Design the back shell of a toy robot's head, with the clicks and stops of its neck. The datum is the head's centre on the joint plane, with y back and z up. The front shell has four screw posts, 5.2 mm across, that end at y = -12, at (±31, 28.5) and (±33, -26). They take 2.6 × 8 mm screws with 4.9 mm heads, driven from behind. The front's rim is 120.6 mm wide and runs from z = -40.5 to 44. Inside its 2 mm wall is a groove for a tongue, 2.2 mm deep, which starts 0.95 mm under the skin.

The neck turns in 25.5 mm holes in the body's 2 mm top wall, with its upper face at z = -42.7, and in a rib at z = -66. Notches at the top hole's sides, 20.5 mm from the axis, stop a 6 mm lug at 45° each way. Ear caps with 24.6 mm necks sit at x = ±64, z = -3. Behind the neck, at z = -55, a sprung nose of 2 mm radius rests 12.95 mm from the axis. Loads are a 90 N pull and 850 mm drops. Quantity: 100,000 a year.

Everything here can be drawn straight off along y, so this is one injection-moulded ABS shell with 2 mm walls.

The front's posts end 12 mm ahead of the joint. Four tubes, 8.2 mm outside, therefore reach forward to meet them. The screws sit deep in 5.8 mm wells, on floors 2 mm thick. A tongue 2 mm high enters the front shell and lines up the skins.

Half of the neck is moulded on: a 25 mm spigot with a 2.5 mm wall, and a 31 mm flange that stays under the body's top wall. Above the flange, lugs reach 20 mm from the axis and run in the notches.

The click ring has fourteen teeth to the full circle, 0.7 mm deep, with its valleys at a radius of 13.5 mm. This presses the nose back by 0.55 mm, less 0.25 mm of bearing play. A crest lies on the joint plane, so the half ring leaves the mould.

The part in CadQuery (millimetres):

```python
"""Head rear."""

import math
import cadquery as cq

LEFT, RIGHT = 1, -1  # the robot's own sides, as signs of x
WALL = 2
SKIN_DRAFT, RIB_DRAFT = 2.5, 0.6
LIP_HEIGHT = 2
LIP_INSET = 1.1
STOUT = 1.25
CLEAR_D = 3
WELL_D = 5.8
WELL_WALL = 1.2
WELL_FLOOR = 2
BODY_TOP = 163.3
TEETH, TOOTH_DEPTH, RING_WIDTH = 14, 0.7, 3
HEAD_Z = 206
HEAD = dict(outline=[(0, -40.5), (20, -40), (34, -38), (42.5, -35), (51.5, -28), (56.5, -21), (59.5, -10), (60.3, 2), (59, 13), (56, 20), (51, 26.5), (42.5, 33.5), (25, 41), (0, 44)],
            depth=44, full=(2.3, 2.3, 2.6))
EAR_Z = -3
EAR_R = 16
EAR_X = 63.7
EAR_NECK_R = 12.3
EAR_WALL = 1.6
COLLAR_R = 26.7
NECK_R = 12.5
NECK_FLANGE_R = 15.5
NECK_RING_R = 14.2
NECK_FLANGE_Z, NECK_RING_Z, NECK_SADDLE_Z, NECK_LUG = 158.8, 151, 140, (6, 20)  # above the floor; the width and reach of the two lugs
HEAD_SCREWS = [(s * x, z) for x, z in ((31, 28.5), (33, -26)) for s in (LEFT, RIGHT)]
HEAD_SCREW_Y = -12


def tan(degrees):
    return math.tan(math.radians(degrees))


def both_sides(points):
    return [*points, *((-x, z) for x, z in points[-2:0:-1])]


def grown(points, by):
    """The points of a closed curve, moved outward."""
    moved = []
    for i, point in enumerate(points):
        a, p, b = (cq.Vector(*q) for q in (points[i - 1], point, points[(i + 1) % len(points)]))
        way = ((p - a) * (1 / (p - a).Length ** 2) + (b - p) * (1 / (b - p).Length ** 2)).normalized()
        moved.append((p.x + by * way.y, p.y - by * way.x))
    return moved


def closed_curve(points, outline):
    """A smooth loop through the points, paced as the outline is, so that loops of one outline loft evenly."""
    ring = both_sides(outline)
    steps = [0.0]
    for p, q in zip(ring, [*ring[1:], ring[0]]):
        steps.append(steps[-1] + math.dist(p, q))
    edge = cq.Edge.makeSpline([cq.Vector(*p) for p in points], periodic=True, parameters=steps)
    return cq.Wire.assembleEdges([edge])


def dome(inset, outline, depth, full, past=3):
    """One side of a form, less the inset: its outline shrinks from past the seam to the full depth, and is lofted through these contours."""
    points, deep, contours = grown(both_sides(outline), -inset), depth - inset, []
    reach = (max(x for x, z in points), max(z for x, z in points), -min(z for x, z in points))
    for share in (-past / deep, 0.08, 0.24, 0.4, 0.55, 0.68, 0.79, 0.875, 0.935, 0.972, 0.991, 0.998, 0.9998):
        across, up, down = [(1 - max(share, 0) ** n) ** (1 / n) * (1 - tan(SKIN_DRAFT) * share * deep / r) for n, r in zip(full, reach)]
        contours.append(closed_curve([(x * across, share * deep, z * (up if z > 0 else down)) for x, z in points], outline))
    return cq.Workplane(obj=cq.Solid.makeLoft(contours))


def tongue():
    points = grown(both_sides(HEAD["outline"]), -LIP_INSET)
    wire = closed_curve([(x, 0.5, z) for x, z in points], HEAD["outline"])
    return cq.Workplane(obj=cq.Solid.extrudeLinear(wire, [], cq.Vector(0, -LIP_HEIGHT - 0.5, 0)))


def post(at, profile):
    """A profile of (r, y), revolved about an axis along y."""
    x, z = at
    return cq.Workplane("XY", origin=(x, 0, z)).polyline(profile).close().revolve(360, (0, 0), (0, 1))


def well_wall(at, y):
    r = WELL_D / 2 + WELL_WALL
    return post(at, [(0, y), (r, y), (r + (50 - y) * tan(RIB_DRAFT), 50), (0, 50)])


def well(at, y):
    """The recess of a screw in a rear shell, whose floor lies on its post at y."""
    floor = y + WELL_FLOOR
    return post(at, [
        (0, y - 0.01), (CLEAR_D / 2, y - 0.01), (CLEAR_D / 2, floor),
        (WELL_D / 2, floor), (WELL_D / 2 + (50 - floor) * tan(RIB_DRAFT), 50), (0, 50),
    ])


def ear_turned(profile):
    """A profile of (x, r), revolved about the axis of the ears, on both sides."""
    return (
        cq.Workplane("XZ", origin=(0, 0, EAR_Z))
        .polyline(profile).close()
        .revolve(360, (0, 0), (1, 0))
        .mirror("YZ", union=True)
    )


def neck_turned(profile):
    """A profile of (r, z), revolved about the axis of the neck."""
    return cq.Workplane("XZ").polyline(profile).close().revolve(360, (0, 0), (0, 1))


def click_ring(r, z):
    """A ring of shallow teeth about z. A crest lies on the seam, so both halves leave their moulds."""
    star = [((r - TOOTH_DEPTH * (k % 2)) * math.cos(k * math.pi / TEETH), (r - TOOTH_DEPTH * (k % 2)) * math.sin(k * math.pi / TEETH)) for k in range(2 * TEETH)]
    wide, narrow = RING_WIDTH / 2 + 0.35 * r / 10, RING_WIDTH / 2 - 0.35 * r / 10
    return (
        cq.Workplane("XY", origin=(0, 0, z - 4))
        .polyline(star).close()
        .extrude(8)
        .intersect(neck_turned([(0, z - wide), (r + 1, z - narrow), (r + 1, z + narrow), (0, z + wide)]))
    )


def head_form(inset):
    """The head with its ear collars and its neck. The flat faces are slight cones, for the draw."""
    thin, thick = inset * EAR_WALL / WALL, inset * STOUT
    base, foot = BODY_TOP + 0.2 - HEAD_Z + thick, NECK_SADDLE_Z - 1.5 - HEAD_Z - inset
    ears = ear_turned([(50, 0), (50, EAR_R - 0.2 - thin), (EAR_X - 0.2 - thin, EAR_R - 0.3 - thin), (EAR_X + 0.6 - thin, 0)])
    neck = neck_turned([
        (0, foot - 0.25 - 3 * inset), (NECK_R - thick, foot), (NECK_R - thick, base),
        (COLLAR_R - inset, base + 0.7), (COLLAR_R - inset, -25), (0, -25),
    ])
    return dome(inset, **HEAD).union(ears).union(neck)


def ear_holes():
    r, start, end = EAR_NECK_R + 0.15, EAR_X - 3, EAR_X + 0.5
    return ear_turned([(start, 0), (start, r), (end, r), (end + r / 2.5, 0)])


def neck_fittings():
    """The flange that keeps the head on, the click ring, and a lug on each side between flange and collar."""
    z, (width, reach) = NECK_FLANGE_Z - HEAD_Z, NECK_LUG
    flange = neck_turned([
        (0, z - 1.2), (NECK_R - 1, z - 1.2), (NECK_FLANGE_R, z - 0.9),
        (NECK_FLANGE_R, z + 0.9), (NECK_R - 1, z + 1.2), (0, z + 1.2),
    ])
    height = BODY_TOP + 1.2 - NECK_FLANGE_Z
    lugs = (
        cq.Workplane("ZX", origin=(0, 0, z + height / 2))
        .rect(height, 2 * reach)
        .extrude(width / 2, taper=1)
    )
    return flange.union(lugs).union(click_ring(NECK_RING_R, NECK_RING_Z - HEAD_Z))


def make_head_rear():
    # all that lies on either side of the seam
    front = cq.Workplane("XY").box(400, 100, 600).translate((0, -50, 0))
    rear = cq.Workplane("XY").box(400, 100, 600).translate((0, 50, 0))

    inside = well_wall(HEAD_SCREWS[0], HEAD_SCREW_Y)
    for at in HEAD_SCREWS[1:]:
        inside = inside.union(well_wall(at, HEAD_SCREW_Y))
    inside = inside.intersect(dome(WALL / 2, **HEAD).union(front))

    lip = tongue().cut(cq.Workplane("XY").box(2 * COLLAR_R, 10, 20).translate((0, 0, -40)))

    shell = (
        head_form(0)
        .union(neck_fittings())
        .intersect(rear)
        .union(lip)
        .cut(head_form(WALL))
        .union(inside)
    )
    for at in HEAD_SCREWS:
        shell = shell.cut(well(at, HEAD_SCREW_Y))
    return shell.cut(ear_holes())


result = make_head_rear()
```
